Over the rear of a lathe's headstock bay lies a fixed strip of roof, from which the bay's lid hangs on two hinges; a gas spring of 300 N lifts the lid, and its push ends in these hinges. Measured from the hood's end wall on the left, the face of the electrical cabinet behind and the roof's top, the bay's end wall stands at 873, the lid ends 200 in front of the cabinet, the hinges are 60 long and centred at 175 and 705, and an iron upright reaches 50 along, to 18 below the top, from 76 in front of the cabinet forward. The hood's wall rises above the roof, and both it and the cabinet are already in place when the roof arrives with the end wall; 300 a year are needed. Each hinge has two holes for M5 screws into the roof, 36 apart and 182 in front of the cabinet; the hood's wall has one M5 thread, 100 in front of the cabinet and 16 above the roof's top.

The strip carries the lid along its front edge, so that edge must not sag or twist. I bend the sheet into a channel, 196 wide, with a front flange of 30 and a rear one of 60 that lies against the cabinet. It is 2 mm DC01, laser cut and painted white.

The front flange stands 4 mm behind the lid. Over the first 57 mm it is only 12 high, which keeps it 6 above the iron upright.

Two M5 screws hold each hinge. Two millimetres of sheet are only 2.5 turns of thread, so a collar is drawn out below each hole and doubles that.

The right end is welded to the end wall. The left end meets a hood that is already standing, so it gets a tab, 60 wide and bent up by 28, for one screw that is reached from above the roof. Notches of 6 beside the tab let it bend without tearing the sheet.

The part in build123d (millimetres):

```python
"""Bay roof, drawn where it stands in the machine: the hood's end wall is at x = 1575, the cabinet's face at y = 1000 and the roof's top at z = 1396."""

import math
from dataclasses import dataclass, replace
from build123d import *

SHEET = 2
COLLAR = {4: 1.7, 5: 2}
LENGTH = 2450
HOOD_X = 1575
BAY_TOP = 1396
LID_HINGE_Y = 802
CABINET_Y = 1000
HINGE_FLANGE = 30
LOW_FLANGE = 12
ROOF_TAB_Y = 900
UPRIGHT_BACK = 1625
CUT = Mode.SUBTRACT
WAYS = {"+x": (1, 0, 0), "-x": (-1, 0, 0), "+y": (0, 1, 0), "-y": (0, -1, 0), "+z": (0, 0, 1), "-z": (0, 0, -1)}
PITCH = {3: 0.5, 4: 0.7, 5: 0.8, 6: 1, 8: 1.25, 10: 1.5, 12: 1.75, 16: 2}
CLEARANCE = {3: 3.4, 4: 4.5, 5: 5.5, 6: 6.6, 8: 9, 10: 11, 12: 13.5, 16: 17.5}
COUNTERBORE = {3: 6.5, 4: 8, 5: 10, 6: 11, 8: 15, 10: 18, 12: 20, 16: 26}


def point(axis, w, u, v):
    return Vector(*{"x": (w, u, v), "y": (u, w, v), "z": (u, v, w)}[axis])


def facing(way, w, u, v):
    """A place whose z points the given way."""
    return Plane(point(way[1], w, u, v), x_dir=point(way[1], 0, 1, 0), z_dir=WAYS[way]).location


def grid(us, vs):
    return [(u, v) for u in us for v in vs]


def rect(u0, u1, v0, v1, r=0):
    return [(u0, v0, r), (u1, v0, r), (u1, v1, r), (u0, v1, r)]


def rounded(corners, radii, closed):
    """Lines through the corners, joined by tangent arcs."""
    spans = []
    for k, (corner, r) in enumerate(zip(corners, radii)):
        if not r:
            spans.append((corner, None, corner))
            continue
        back, on = (corners[k - 1] - corner).normalized(), (corners[(k + 1) % len(corners)] - corner).normalized()
        half = math.acos(back.dot(on)) / 2
        reach = r / math.tan(half)
        spans.append((corner + back * reach, corner + (back + on).normalized() * (r / math.sin(half) - r), corner + on * reach))
    edges = []
    for k, (start, middle, end) in enumerate(spans):
        if middle is not None:
            edges.append(Edge.make_three_point_arc(start, middle, end))
        following = spans[(k + 1) % len(spans)][0]
        if (closed or k + 1 < len(spans)) and (following - end).length > 1e-6:
            edges.append(Edge.make_line(end, following))
    return Wire(edges)


def sketch(axis, w, corners):
    """A face through corners (u, v) or (u, v, radius)."""
    return Face(rounded([point(axis, w, *c[:2]) for c in corners], [c[2] if len(c) > 2 else 0 for c in corners], True))


def prism(axis, w0, w1, corners, mode=Mode.ADD):
    extrude(sketch(axis, w0, corners), amount=w1 - w0, dir=point(axis, 1, 0, 0), mode=mode)


def block(x0, x1, y0, y1, z0, z1, mode=Mode.ADD):
    prism("z", z0, z1, rect(x0, x1, y0, y1), mode)


def shifted(path, amounts, closed=False):
    """The path with each leg moved to its left, all by one amount or each by its own."""
    corners = [Vector(*c[:2]) for c in path]
    legs = [(b - a).normalized() for a, b in zip(corners, corners[1:] + corners[:closed])]
    normals = [Vector(-leg.Y, leg.X) for leg in legs]
    amounts = amounts if isinstance(amounts, list) else [amounts] * len(legs)
    moved = []
    for k, corner in enumerate(corners):
        i, j = (k - 1, k) if closed else (max(k - 1, 0), min(k, len(legs) - 1))
        m, n, a, b = normals[i], normals[j], amounts[i], amounts[j]
        turn = m.cross(n).Z
        step = n * b if abs(turn) < 1e-9 else Vector(a * n.Y - b * m.Y, b * m.X - a * n.X) / turn
        moved.append((corner.X + step.X, corner.Y + step.Y))
    return moved


def sheet_faces(path, t):
    """Both faces of a bent sheet that lies left of the path (right, if t is negative). Inside radius: t, or a corner's third number."""
    near, far = [c[:2] for c in path], shifted(path, t)
    for k in range(1, len(path) - 1):
        a, b, c = (Vector(*p[:2]) for p in path[k - 1:k + 2])
        r = path[k][2] if len(path[k]) > 2 else abs(t)
        outside = (b - a).cross(c - b).Z * t > 0
        near[k], far[k] = (*near[k], r + abs(t) * outside), (*far[k], r + abs(t) * (not outside))
    return near, far


def folded(axis, w0, w1, path, t=SHEET):
    near, far = sheet_faces(path, t)
    prism(axis, w0, w1, near + far[::-1])


@dataclass
class Screws:
    head: str
    d: int
    length: int
    grip: float
    places: list
    sunk: float = 0

    def at(self, *frames):
        return replace(self, places=[frame * place for frame in frames for place in self.places])


def buttons(way, w, spots, grip=SHEET, d=5, length=10):
    return Screws("Button", d, length, grip, [facing(way, w, u, v) for u, v in spots])


def sink(screws, d, top, bottom, mode=CUT):
    with Locations(*[place * Pos(0, 0, (top + bottom) / 2) for place in screws.places]):
        Cylinder(d / 2, top - bottom, mode=mode)


def drill(*patterns):
    for screws in patterns:
        sink(screws, CLEARANCE[screws.d], 0, -screws.grip)
        if screws.sunk:
            sink(screws, COUNTERBORE[screws.d], screws.sunk, 0)


def tap(*patterns):
    depths = [screws.length + 3 * PITCH[screws.d] for screws in patterns]
    add([place * Pos(0, 0, -depth) * Solid.make_cylinder(screws.d / 2, depth - screws.grip) for screws, depth in zip(patterns, depths) for place in screws.places], mode=CUT)


def tap_collars(sheet, *patterns, height=None):
    """Where screws meet a thin sheet, a collar is drawn out behind it to carry the thread."""
    for screws in patterns:
        own = replace(screws, places=[place for place in screws.places if sheet.part.is_inside((place * Pos(0, 0, -screws.grip - SHEET / 2)).position)])
        sink(own, own.d + SHEET, -own.grip, -own.grip - SHEET - (height or COLLAR[own.d]), Mode.ADD)
        tap(own)


def hinge_frame(origin, toward_door, out):
    return Plane(origin, x_dir=WAYS[toward_door], z_dir=WAYS[out]).location


LID_HINGES = [hinge_frame((x, LID_HINGE_Y, BAY_TOP), "-y", "+z") for x in (1750, 2280)]
ROOF_TAB_SCREWS = buttons("+x", HOOD_X + SHEET, [(ROOF_TAB_Y, BAY_TOP + 16)], length=8)
HINGE_SCREWS = [buttons("+z", 3, grid((x,), (-18, 18)), 3, length=8) for x in (-16, 16)]

# A channel between the end wall and its tab on the hood
front, under = LID_HINGE_Y + 2, BAY_TOP - SHEET
with BuildPart() as piece:
    folded("x", HOOD_X + 1, LENGTH - SHEET, [(front, BAY_TOP - HINGE_FLANGE), (front, BAY_TOP), (CABINET_Y, BAY_TOP), (CABINET_Y, BAY_TOP - 60)], -SHEET)
    block(HOOD_X, UPRIGHT_BACK + 8, front, front + SHEET, BAY_TOP - HINGE_FLANGE, BAY_TOP - LOW_FLANGE, CUT)
    block(HOOD_X, HOOD_X + 8, ROOF_TAB_Y - 36, ROOF_TAB_Y + 36, under, BAY_TOP, CUT)
    folded("y", ROOF_TAB_Y - 30, ROOF_TAB_Y + 30, [(HOOD_X + 12, under), (HOOD_X, under), (HOOD_X, BAY_TOP + 28)], -SHEET)
    drill(ROOF_TAB_SCREWS)
    tap_collars(piece, HINGE_SCREWS[0].at(*LID_HINGES))

result = piece.part
```
